- The cross piece of a fork that holds a track's front idler and is pushed forward to tension the track.
- Datum: the plate's front face, at the height of the idler's axis and midway between the arms. The axis is 167 mm ahead.
- In front: two arms, 12.7 mm thick and 80 mm high, inner faces 40 mm either side of the middle. Each has a tab 40 mm high and 10 mm long that can locate it.
- Behind: a slide tube, 41.3 mm wide and 60.3 mm high, centred 25.6 mm below the datum.
- Also behind: the end of an M16 tension bolt, pushing 44 mm above the datum.
- Room: the track's guide teeth pass 121 mm above and below. The idler's rim comes within 27 mm of the front face.
- Load: 11 kN from the arms against the bolt.
- Outdoors, in mud. 200 a year.

The bolt pushes in the middle and the arms resist at the sides, so the plate is a short beam. Taken between the arms' centres, 92.7 mm apart, the moment is 11,000 × 92.7 / 4 = 255 N·m. The 65 mm of height between the idler's axis and the top edge has a section modulus of 1,750 mm³ at 12.7 mm thickness. That gives 146 MPa, a fair margin in S355.

The plate is laser-cut, 120 mm wide and 138 mm high. It reaches 65 mm above the axis, past the bolt, and 73 mm below it, past the slide tube.

A notch in each side takes an arm's tab. Its floor lies 40 mm from the middle and sets the arm's inner face, and its height of 40.25 mm leaves 0.25 mm of play. The notches run out to the plate's edge, which leaves 7.3 mm beside each arm for weld. Corners are rounded to 6 mm.

CAD program (CadQuery, mm):

```python
"""Fork plate. The origin is in the middle of the rear face, 4 mm below the idler's axis; y points up, and z forward to the arms."""

import cadquery as cq

TREAD_R = 185
AXLE_Z = TREAD_R
IDLER_HUB_W = 60
FORK_T, IDLER_GAP = 12.7, 10
ARM_IN = IDLER_HUB_W / 2 + IDLER_GAP
ARM_TAB_H = 40
TAB_PLAY = 0.25
FORK_W, FORK_LOW, FORK_TOP, FORK_CORNER = 120, 112, 250, 6

notch_y = AXLE_Z - (FORK_LOW + FORK_TOP) / 2
notches = (  # notches for the arms' tabs
    cq.Workplane("XY")
    .pushPoints([(-FORK_W / 2, notch_y), (FORK_W / 2, notch_y)])
    .rect(FORK_W - 2 * ARM_IN, ARM_TAB_H + TAB_PLAY)
    .extrude(FORK_T)
)

result = (
    cq.Workplane("XY")
    .box(FORK_W, FORK_TOP - FORK_LOW, FORK_T, centered=(True, True, False))
    .edges("|Z")
    .fillet(FORK_CORNER)
    .cut(notches)
)
```
